A gear turns this spindle, and a nut on it bends a prosthetic thumb.

Heights are from the lower face of the foot bush.

- Foot bush: 2 mm bore, 0 to 3 mm.
- Brass nut: M4 × 0.7, 7 mm high, moving between stops at 3 and 20.3 mm.
- Thrust bearing: 4 mm bore, 23.6 to 27.6 mm. The spindle pushes up against it with up to 180 N. The pocket below it is 8.3 mm wide and starts at 22.55 mm.
- Guide ring: 4.03 mm bore, 27.6 to 30.1 mm.
- Gear: 30.5 to 33 mm, 3 mm bore with a flat 1.1 mm from the axis; it brings 69 mN·m and must not work loose.
- A roof lies at 33.5 mm.
- The nut must not drive the spindle backwards.
- Greased; 200 a year.

All diameters share one axis, so this is a lathe part, turned from both ends because the largest diameter lies in between. An 8 mm collar, 1 mm thick, carries the 180 N into the bearing.

Below the collar runs 17.9 mm of M4 thread. Its lead angle of 3.6° is less than half the friction angle of greased steel on brass, so the nut cannot turn it. The thread ends in a 3 mm relief that the nut never reaches. There 180 N press with 180 / 7.07 = 25 MPa, so strength is ample; 42CrMo4 is chosen for its hard-wearing thread, and it is blackened.

The foot is a 1.97 mm journal. Above the collar a 3.98 mm neck runs in the guide ring and ends in a shoulder for the gear. The gear's seat is 3.02 mm, a press fit, and a milled flat takes the torque.

CAD program (CadQuery, mm):

```python
"""Thumb lead screw. The lower face of the foot bush is at z = 11."""

import cadquery as cq

RUNNING = 0.03
SCREW_D = 4
COLLAR_D = 8
TIP_D = 2
THUMB_FOOT = 11
GEAR_W = 2.5
GEAR_Z = 41.5
THUMB_THRUST_Z = 34.6
THUMB_COLLAR_Z = 33.6
THUMB_THREAD = (14.2, 32.1)
RELIEF_D = 3
WHEEL_SEAT_D, WHEEL_FLAT = 3, 1.1


def lathe(profile):
    """Revolves points (diameter, z)."""
    points = [(d / 2, z) for d, z in profile]
    return cq.Workplane("XZ").polyline(points).close().revolve(360, (0, 0), (0, 1))


NECK = SCREW_D - 0.02
JOURNAL_D = TIP_D - RUNNING
THUMB_SCREW_PROFILE = [(JOURNAL_D - 0.4, THUMB_FOOT + 0.3), (JOURNAL_D, THUMB_FOOT + 0.5), (JOURNAL_D, THUMB_THREAD[0]), (RELIEF_D, THUMB_THREAD[0]),
                       (SCREW_D, THUMB_THREAD[0] + 0.5), (SCREW_D, THUMB_THREAD[1]), (RELIEF_D, THUMB_THREAD[1]), (RELIEF_D, THUMB_COLLAR_Z),
                       (COLLAR_D, THUMB_COLLAR_Z), (COLLAR_D, THUMB_THRUST_Z),
                       (NECK, THUMB_THRUST_Z), (NECK, GEAR_Z), (WHEEL_SEAT_D + 0.02, GEAR_Z),
                       (WHEEL_SEAT_D + 0.02, GEAR_Z + GEAR_W - 0.1), (WHEEL_SEAT_D - 0.4, GEAR_Z + GEAR_W + 0.2)]

screw = lathe([(0, THUMB_SCREW_PROFILE[0][1]), *THUMB_SCREW_PROFILE, (0, THUMB_SCREW_PROFILE[-1][1])])
flat = (
    cq.Workplane("XY", origin=(WHEEL_FLAT, 0, GEAR_Z))
    .box(3 - WHEEL_FLAT, 6, 5, centered=(False, True, False))
)

result = screw.cut(flat)
```
